Two cheeks carry a tilting touch screen, one at each end of a fixed cross bar; 120 are made a year. Take the tilt axis as datum. An M6 screw passes there, with a disc spring outside and a friction washer 30 mm across inside, pressed together with 600 N. The cross bar is a 40 mm square profile whose core is threaded M8. Its axis lies 79 mm behind the tilt axis, at the same height, and its end face is flush with the outside of the friction washer. The screen and its case weigh 3.6 kg. Together with a 50 N push on the glass, they turn each cheek about the M8 screw with up to 5 N m. It is in plain view and within reach of hands.

All the contact faces lie in one plane, so a flat plate is enough. I laser-cut it from 5 mm 6061-T6 and tumble it to take off the sharp edges. No bend or coating is needed.

The plate is 43 mm wide. It covers the 40 mm profile with 1.5 mm to spare on each side and backs the whole friction washer. Its front is rounded about the tilt axis. The holes are 6.6 mm at the axis and 9 mm at the cross bar.

One M8 screw holds the cheek, so friction has to stop it turning. Tightened to 15 N m it clamps with about 9 kN. At a coefficient of 0.15 and a mean radius of 7 mm, that holds some 9 N m against the 5 N m needed. Bending at the M8 hole is under 4 MPa. The plate runs 33 mm past that hole and covers the end of the profile.

CAD program (OpenSCAD, mm):

```openscad
// Panel bracket. About the pivot, with the cross profile at -x.

$fn = 96;
eps = 0.01;

CLEARANCE_M6 = 6.6;
CLEARANCE_M8 = 9;

PANEL_PIVOT = [269, 290, 1228];
PANEL_POST_X = 190;
BRACKET = [43, 5];
BRACKET_BACK = 33;

reach = PANEL_PIVOT[0] - PANEL_POST_X;

module hole(x, d) {
    translate([x, 0, -eps])
        cylinder(d = d, h = BRACKET[1] + 2 * eps);
}

module bracket() {
    difference() {
        linear_extrude(BRACKET[1])
            union() {
                translate([-reach - BRACKET_BACK, -BRACKET[0] / 2])
                    square([reach + BRACKET_BACK, BRACKET[0]]);
                circle(d = BRACKET[0]);
            }
        hole(0, CLEARANCE_M6);
        hole(-reach, CLEARANCE_M8);
    }
}

bracket();
```
